Needed: the upper half of a split clamp that holds a drone's arm tube under a flat plate. 32,000 a year.

Heights are from the tube's axis:

- The tube is 25 mm across with a 1 mm wall of phenolic laminate, easily crushed or notched.
- The plate's underside lies 15.5 above the axis. The plate is 3 thick and 46 wide.
- Two M3 screws, 17.5 to each side of the axis, come down through the plate and draw the lower half up. That half's face lies 0.25 below the axis.
- In half the places an M3x8 screw comes down through the plate midway between them. It must hold in this part and enter a hole in the tube, as a key.
- In the worst place the tube pushes up with 230 N.
- Neighbouring clamps stand 46 apart along the tube.

The key screw needs a thread in the thin crown above the tube, and that decides the material. The crown is 15.5 - 12.5 = 3 mm thick, six turns of M3, which aluminium 6061 holds and a plastic would not hold for long. The part is milled and anodised.

It is 41 wide, 15.25 high and 7.5 along the tube. On that length 230 N presses the tube with 230/(25 x 7.5) = 1.2 MPa. The lower face stops 0.25 above the axis, so a gap of 0.5 remains between the halves and the screws close on the tube before the halves meet.

The bore's lower corners have 0.4 chamfers, so that these edges don't bite into the laminate. The outer screws pass through 3.2 holes, with 1.4 of metal left outside them.

The part in build123d (millimetres):

```python
"""Upper clamp. Lies flat: the tube's axis is z, and heights run along y, with the face for the plate at +y."""

from build123d import *

M3 = 3
M3_CLEAR = 3.2
CLAMP_WIDE, CLAMP_HIGH, CLAMP_THICK, CLAMP_GAP, CLAMP_EDGE = 41, 31, 7.5, 0.5, 0.4
CLAMP_HALF = (CLAMP_HIGH - CLAMP_GAP) / 2
CLAMP_SCREWS = 35
TUBE_D = 25
screw_d = M3_CLEAR

with BuildPart() as half:
    with BuildSketch() as outline:
        with Locations((0, CLAMP_GAP / 2)):
            Rectangle(CLAMP_WIDE, CLAMP_HALF, align=(Align.CENTER, Align.MIN))
        Circle(TUBE_D / 2, mode=Mode.SUBTRACT)
        chamfer([v for v in outline.vertices() if abs(v.X) < TUBE_D / 2 + 1], CLAMP_EDGE)
    extrude(amount=CLAMP_THICK / 2, both=True)
    with BuildSketch(Plane.XZ):
        with GridLocations(CLAMP_SCREWS, 0, 2, 1):
            Circle(screw_d / 2)
        Circle(M3 / 2)
    extrude(amount=-CLAMP_HIGH, mode=Mode.SUBTRACT)

result = half.part
```
